- The free end of a hinged lid on a portable easel box. Datum: lower rim and mid-width.
- Lid side rails: 10 mm thick, outer faces 270 mm apart, 30 mm deep. Their ends have notches 6.1 mm high and 10 mm deep, centred 9 and 21 mm up.
- Lid panel: 3 mm thick, flush with the top. Its edge lies 6 mm in from the lid's outer face.
- A guide block 60 mm wide is glued behind the middle, from 11 to 27 mm up, and to the panel.
- A mast 22 x 8 mm slides lengthwise through the lid, right under the panel. Turned over for stowing, its 24 mm wide head fills the height from the panel to below the rim.
- Two hasps, centred 108 mm each side, each on two 2 mm screws 19 mm apart, 10.5 mm up. Each pulls up to 20 N.
- 20,000 a year.

The stowed head needs an opening from the panel right down to the rim, so this rail can hardly stay whole. I cut a notch 26 mm wide and 27 mm high through the full thickness. Only a strip 3 mm high and 6 mm thick crosses above it.

Such a rail would break in handling. It is therefore glued up uncut, and the notch is routed once panel and guide block join its two halves. From then on they carry the load.

The rail itself is planed beech, 270 x 30 x 10 mm. Three notches at each end, at top, middle and bottom, leave two fingers for the side rails. The panel lies in a rebate 4 mm wide and 3 mm deep. It runs the whole length, so it is one straight pass.

The hasp screws get 1.4 mm pilots, 7.5 mm deep, which leave 2.5 mm of wood behind them.

The part in OpenSCAD (millimetres):

```openscad
// Lid front.

$fn = 96;

WIDTH = 270;
WALL = 10;
PLY = 3;
FINGER = 6;
FIT = 0.1;
NOTCH_W = 26;
LID_H = 30;
PANEL_T = PLY;
REBATE = 4;
LID_INSIDE = LID_H - PANEL_T;
HASP_PILOT = [1.4, 7.5];
HASP_X = 108;
HASP_UP = 6;
HASP_SCREW_X = 9.5;
PLATE_SCREW_Y = 4.5;
eps = 0.01;

// Middles of every second finger, counted from the top edge.
function bands(height, first) =
    [for (n = [first : 2 : floor(height / FINGER)]) height - (n - 0.5) * FINGER];

function hasp_pilots(y) =
    [for (i = [1, -1], j = [1, -1]) [i * HASP_X + j * HASP_SCREW_X, y]];

LID_FRONT_PILOTS = hasp_pilots(HASP_UP + PLATE_SCREW_Y);

module fingers() {
    for (x = [WIDTH / 2, -WIDTH / 2], y = bands(LID_H, 1))
        translate([x, y, WALL / 2])
            cube([2 * WALL, FINGER + FIT, WALL + 2 * eps], center = true);
}

module rebate() {
    translate([-WIDTH / 2 - eps, LID_INSIDE, WALL - REBATE])
        cube([WIDTH + 2 * eps, PANEL_T + eps, REBATE + eps]);
}

// routed once the lid is glued up, when panel and guide block carry the rail's two halves
module notch() {
    translate([-NOTCH_W / 2, -eps, -eps])
        cube([NOTCH_W, LID_INSIDE + eps, WALL + 2 * eps]);
    // runs out into the rebate
    translate([-NOTCH_W / 2, -eps, WALL - REBATE])
        cube([NOTCH_W, LID_INSIDE + 2 * eps, REBATE + eps]);
}

module pilots() {
    d = HASP_PILOT[0];
    depth = HASP_PILOT[1];
    for (p = LID_FRONT_PILOTS)
        translate([p[0], p[1], -eps])
            cylinder(d = d, h = depth + eps);
}

module rail() {
    difference() {
        translate([-WIDTH / 2, 0, 0])
            cube([WIDTH, LID_H, WALL]);
        fingers();
        rebate();
        notch();
        pilots();
    }
}

rail();
```
